Under the roof of a robot's turning door, this part joins hub, roof, drive gear and lock strike. From the door's axis, with bearings counted from the door's middle in the way it opens, the hub has a 28 mm pilot and M4 screws at radius 21 (60, 180 and 300 degrees), the roof M4 screws at radius 60 (±30 degrees), and the plastic gear 3.5 mm tapping screws at radius 111 (86, 132 and 178 degrees). The strike hangs by M4 screws at radius 77 and 72, near 148 and 161 degrees, and brings in 460 N at radius 85 when the locked door is forced. A fixed cover stands beyond radius 76 from −57 to 57 degrees while the door turns through 96; 2,000 a year.

The roof lies on top and the other three neighbours meet the underside at one height, so a flat plate will do: laser-cut 5052 aluminium, 3.04 mm thick, with no bends. The forced door loads it almost in its own plane, where a plate is stiffest.

The front lobe ends at radius 72, inside the fixed cover. The wide rear part reaches radius 121 between 79 and 185 degrees. At full travel its edge has turned to about 288 degrees at radius 76, still 15 short of the cover's other end, so it never meets it.

A 28.1 mm hole sits on the hub's pilot and centres the gear with it. The roof's two screws go into clinched M4 nuts, since nobody can reach under the plate once the door is on. Hub and strike screws pass through 4.5 mm holes, the gear's through 3.8 mm. A window lies between hub and gear. Edges are tumbled, and aluminium needs no coat here.

CAD program (FreeCAD, mm):

```python
"""Door carrier. Joins the hub to the leaf's roof in front, and to the toothed sector and the lock's strike behind."""

import math
import FreeCAD as App
import Part
from FreeCAD import Vector


def sin(angle):
    return math.sin(math.radians(angle))


def cos(angle):
    return math.cos(math.radians(angle))


def around(r, *bearings):
    """Points at a radius and at bearings."""
    return [Vector(r * sin(a), -r * cos(a), 0) for a in bearings]


PLATE = 3.04
CLEAR = {2: 2.4, 3: 3.4, 4: 4.5, 5: 5.5, 6: 6.6}
CLINCH_HOLE = {3: 4.2, 4: 5.4, 5: 6.4}
PILOT_PLAY = 0.1  # of a spigot in a laser-cut hole
HUB_PILOT = (28, 4.6)
HUB_BOLTS, ROOF_BOLTS = around(21, 60, 180, 300), around(60, -30, 30)
SECTOR_BOLTS = around(111, 86, 132, 178)
LOCK_BEARING = 170
LOCK_R = 80
BOLT_W = 10
BOLT_GAP = 1
LOCK_TURN = App.Rotation(Vector(0, 0, 1), LOCK_BEARING)
STRIKE_W = 28
STRIKE_PITCH = 18
STRIKE_X = -(BOLT_W + STRIKE_W) / 2 - BOLT_GAP
STRIKE_HOLES = [(STRIKE_X + s * STRIKE_PITCH / 2, 9) for s in (-1, 1)]
STRIKE_BOLTS = [LOCK_TURN.multVec(Vector(x, y - LOCK_R, 0)) for x, y in STRIKE_HOLES]
CENTRE = [Vector(0, 0, 0)]


def rods(points, d, height):
    """Upright cylinders that stand on points."""
    return [Part.makeCylinder(d / 2, height, p) for p in points]


def prism(points, radius, height):
    """An upright prism on a polygon with rounded corners."""
    face = Part.Face(Part.makePolygon(points + points[:1]))
    solid = face.extrude(Vector(0, 0, height))
    corners = [e for e in solid.Edges if abs(e.Vertexes[0].Z - e.Vertexes[-1].Z) > height / 2]
    return solid.makeFillet(radius, corners)


outline = around(72, -42, 0, 42) + around(50, 66) + around(121, 79, 106, 132, 158, 185) + around(38, 215, 280)
part = prism(outline, 6, PLATE)
part = part.cut(prism(around(48, 118, 98) + around(100, 91, 125), 6, PLATE))
for points, d in ((CENTRE, HUB_PILOT[0] + PILOT_PLAY), (HUB_BOLTS + STRIKE_BOLTS, CLEAR[4]), (ROOF_BOLTS, CLINCH_HOLE[4]), (SECTOR_BOLTS, 3.8)):
    part = part.cut(rods(points, d, PLATE))

result = part
Part.show(result)
```
